An indoor load carrier has a steel floor plate that overhangs a welded tray on both sides, and this part braces that overhang and holds the front end of a plastic side skirt. Measure from the corner where the plate's underside meets the tray's upright side, and forward from the drive axle. The skirt's inner face stands 162 mm out from the tray and takes two M4 screws, 21 and 71 mm below the plate and 120 mm ahead of the axle. Above the skirt, a cover band with its inner face as far out hangs down to 11 mm below the plate. A castor that swivels 118 mm out and 305 mm ahead, with its wheels trailing by 30 mm, pushes the plate up with as much as 1.1 kN; its sweep comes back to 205 mm ahead. A rocking arm reaches 112 mm ahead, up to 85 mm out, and the drive tyre 75 mm ahead, up to 130 mm out. Left and right sides together need 500 a year.

The part must be stiff upright and offer the skirt a face at right angles to itself, so a single fold in 3 mm S235 does both. It is laser-cut, bent, tumbled and welded to plate and tray.

The web is 92 mm deep. If it took the castor's whole moment, 1.1 kN × 148 mm = 163 N m, it would see 163,000 / (3 × 92² / 6) = 39 MPa. I place it 150 to 153 mm ahead of the axle, clear of both the castor's sweep and the arm.

The flange is 44 mm deep and turns back toward the wheel, further out than the arm and the tyre. It is 68 mm high, shorter than the web, so that its top, 12 mm below the plate, stays under the cover band. Its two 5.4 mm holes take M4 clinch nuts, 50 mm apart. Flange and holes are centred on the web's height, so the same piece, turned over, serves the other side.

The model, in CadQuery:

```python
"""Well wall."""

import math
import cadquery as cq

WIDTH = 580
COVER_T = 3
SHEET, BEND_R = 3, 3
PLATE_Z = 167
TRAY_W = 250
WELL_WALL_Y, WELL_WALL_Z, WELL_FLANGE, WELL_FLANGE_H = 153, 75, 44, 68
SKIRT_SCREW_Y = 120
SKIRT_SCREW_PITCH = 50
CLINCH = {4: (5.4, 7.9, 2, 0.9), 8: (10.5, 12.7, 14, 1.4)}  # self-clinching nuts: hole, body, its height, shank


def pair(pitch, y=0):
    return [(-pitch / 2, y), (pitch / 2, y)]


SETBACK = BEND_R + SHEET  # from the outer face of a square bend to where it starts
SKIRT_AT, SKIRT_NUTS = WIDTH / 2 - COVER_T, pair(SKIRT_SCREW_PITCH, WELL_WALL_Y - SKIRT_SCREW_Y)


def skirt_wall(reach):
    """Hangs under the plate; x runs outward to the skirt at x = 0, where the flange folds to +z. y = 0 is the web's mid-height,
    46 mm below the plate; z runs back toward the axle from the web's front face, which lies 153 mm ahead of it."""
    web = (
        cq.Workplane("XY")
        .box(reach - SETBACK, PLATE_Z - WELL_WALL_Z, SHEET, centered=(False, True, False))
        .translate((-reach, 0, 0))
    )

    def on_arc(r):
        """Middle of the bend's arc of radius r."""
        return -SETBACK + r * math.sqrt(0.5), SETBACK - r * math.sqrt(0.5)

    flange = (
        cq.Workplane("XZ")
        .moveTo(-SETBACK, 0)
        .threePointArc(on_arc(BEND_R + SHEET), (0, SETBACK))
        .lineTo(0, WELL_FLANGE)
        .lineTo(-SHEET, WELL_FLANGE)
        .lineTo(-SHEET, SETBACK)
        .threePointArc(on_arc(BEND_R), (-SETBACK, SHEET))
        .close()
        .extrude(WELL_FLANGE_H / 2, both=True)
    )
    nut_holes = cq.Workplane("YZ").pushPoints(SKIRT_NUTS).circle(CLINCH[4][0] / 2).extrude(-SHEET)
    return web.union(flange).cut(nut_holes)


def make_well_wall():
    """Braces the plate against the front tray and carries the skirt's front end."""
    return skirt_wall(SKIRT_AT - TRAY_W / 2)


result = make_well_wall()
```
